Two angular contact bearings, 28 mm outside, sit in a block with their front ring 2 mm below its face, and this ring clamps them against the shoulder behind. Four M4 threads in the block lie at 45 degrees on a 38 mm circle round the bore. A spacer 17 mm in diameter turns in the middle at up to 3000 rpm, and the bearings' grease has to stay inside for life. Thrust reaches 2,080 N either way. In a crash the carriage comes within 8 mm of the block's face, and a sensor plug below limits the diameter to 51 mm. The axis is built 600 times a year, with one such ring in each.

The clamping face, the centring spigot and the sealing bore must run true to each other, so I turn all three in one chucking, from free-cutting steel.

The flange is 50 mm across and 5 thick. Its spigot, 27.9 mm in diameter, is 2.4 long where the bearings lie 2 mm deep. So a 0.4 mm gap stays under the flange, and the screws press on the rings even if the bearing pair is 0.3 mm narrow. A 23 mm recess in the spigot keeps it off the inner ring.

The bore through the flange is 17.5 mm, 0.25 from the turning spacer all round: a gap seal that neither rubs nor wears. At peak each screw carries 2,080 / 4 = 520 N, little for an M4. Their low heads sink 2.4 mm, so nothing stands further out than the flange, 5.4 mm from the block.

The model, in CadQuery:

```python
"""Retainer. Its spigot clamps the outer rings; its bore is a gap seal round the spacer."""

import cadquery as cq

CLEARANCE = {3: 3.4, 4: 4.5, 5: 5.5, 6: 6.6}
LEAD_IN = 0.5  # chamfer at bores and spigots
CAP_T = 10
BASE_L = 615
BEARING_BLOCK_T = 22
BASE_X = CAP_T
PLATE_X = BASE_X + BASE_L
BEARING_BLOCK_X = PLATE_X - BEARING_BLOCK_T
FIXED_BEARING = (12, 28, 8, 17.1)  # 7001: bore, outside, width, over the inner ring
ABUTMENT_D = 23  # inside the shoulders of the outer rings
SEAL_BORE = 17.5
RETAINER_D, RETAINER_T = 50, 5
RETAINER_SPIGOT_D, RETAINER_SINK_D, RETAINER_SINK = 27.9, 8, 2.4
RETAINER_GAP = 0.4
RETAINER_CIRCLE = 38
BEARING_SEAT = 18
BEARING_X = BEARING_BLOCK_X + BEARING_SEAT - 2 * FIXED_BEARING[2]
RETAINER_SPIGOT_L = BEARING_X - BEARING_BLOCK_X + RETAINER_GAP

retainer = (
    cq.Workplane("XY")
    .circle(RETAINER_D / 2)
    .extrude(RETAINER_T)
    .edges("%CIRCLE")
    .chamfer(LEAD_IN)
    .faces(">Z")
    .workplane(origin=(0, 0, 0))
    .circle(RETAINER_SPIGOT_D / 2)
    .extrude(RETAINER_SPIGOT_L)
    .faces(">Z")
    .edges()
    .chamfer(LEAD_IN)
    .faces(">Z")
    .workplane(origin=(0, 0, 0))
    .hole(ABUTMENT_D, RETAINER_SPIGOT_L)
    .faces("<Z")
    .workplane(origin=(0, 0, 0))
    .hole(SEAL_BORE)
    .faces("<Z")
    .edges(cq.selectors.RadiusNthSelector(0))
    .chamfer(LEAD_IN)
    .faces("<Z")
    .workplane(origin=(0, 0, 0))
    .polarArray(RETAINER_CIRCLE / 2, 45, 360, 4)
    .cboreHole(CLEARANCE[4], RETAINER_SINK_D, RETAINER_SINK)
)

result = retainer
```
